- This cross wall holds the rear end of the tube in which a tractor's two halves twist against each other.
- Datum: y from the centre line, z from the ground.
- Frame sides: inner faces at y ±250. The seat's deck lies above, at z 766.
- Joint tube, 130 mm outside, passes through at z 320. Its other support is 240 mm ahead; together they hold a pitching moment of 4 kN m.
- A 60 mm bar that stops the twist passes at z 450, and pushes sideways with up to 12 kN.
- Cable entry frame round (−45, 624): needs an opening of 148 × 52 mm and an M6 screw 90 mm to each side.
- A brake resistor hangs on the back by four M6 at y 170 ±60, z 400 ±160.
- Wet and dusty; 100 a year.

4 kN m over 240 mm puts 17 kN on this wall. On the tube's 130 mm width and 8 mm of plate that is 16 MPa, so the thickness follows from welding and threads more than from strength. I use 8 mm S355, laser-cut, 500 mm wide and from z 205 to 758.

The holes for tube and stop bar are 0.4 mm over size, so both slide in and are welded round. They leave 35 mm of plate between them, and 50 mm remain under the tube.

The M6 holes are drilled in a jig; the plate is thick enough to hold the screws.

Two side windows of 100 × 280 mm and one of 125 × 125 mm take off about 4 kg. The side windows start 45 mm from the tube, which keeps a broad band round its weld.

The model, in FreeCAD:

```python
"""Rear bulkhead."""

import FreeCAD as App
import Part
from FreeCAD import Vector

WALL = 8
SIDES = (-1, 1)  # left, right
FRAME_IN = 250
SILL_Z = 165
SEAT_DECK = 770
SPINDLE_Z = 320
BARREL_D = 130
ROCK_STOP_R = 130
ROCK_STOP_D = 60
ENTRY_AT = (-45, 624)
ENTRY = (148, 52)
ENTRY_SCREWS = [(s * 90, 0) for s in SIDES]
RESISTOR_AT, RESISTOR = (170, 400), (140, 340, 110)  # y and z behind the rear bulkhead


def feet(size, at=(0, 0), inset=10):
    """The four screws at the corners of a unit."""
    return [(at[0] + a * (size[0] / 2 - inset), at[1] + b * (size[1] / 2 - inset)) for a in SIDES for b in SIDES]


def holes(d, points):
    return [Part.makeCylinder(d / 2, WALL + 2, Vector(-1, y, z), Vector(1, 0, 0)) for y, z in points]


def window(u0, u1, v0, v1, r=10):
    box = Part.makeBox(WALL + 2, abs(u1 - u0), abs(v1 - v0), Vector(-1, min(u0, u1), min(v0, v1)))
    return box.makeFillet(r, [e for e in box.Edges if e.BoundBox.XLength > 1])


def entry_holes(screws):
    """In a wall across the tractor: the window and the screw holes of a cable entry frame."""
    y, z = ENTRY_AT
    frame = window(y - ENTRY[0] / 2, y + ENTRY[0] / 2, z - ENTRY[1] / 2, z + ENTRY[1] / 2)
    return [frame] + holes(screws, [(y + dy, z) for dy, _ in ENTRY_SCREWS])


REAR_TOP = SEAT_DECK - 12

wall = Part.makeBox(WALL, 2 * FRAME_IN, REAR_TOP - (SILL_Z + 40), Vector(0, -FRAME_IN, SILL_Z + 40))

cuts = holes(BARREL_D + 0.4, [(0, SPINDLE_Z)])
cuts += holes(ROCK_STOP_D + 0.4, [(0, SPINDLE_Z + ROCK_STOP_R)])
cuts += entry_holes(6)
cuts += holes(6, feet(RESISTOR, RESISTOR_AT))
for s in SIDES:
    cuts.append(window(s * 110, s * 210, 260, 540, 30))
cuts.append(window(85, 210, 590, 715, 30))

result = wall.cut(cuts)
Part.show(result)
```
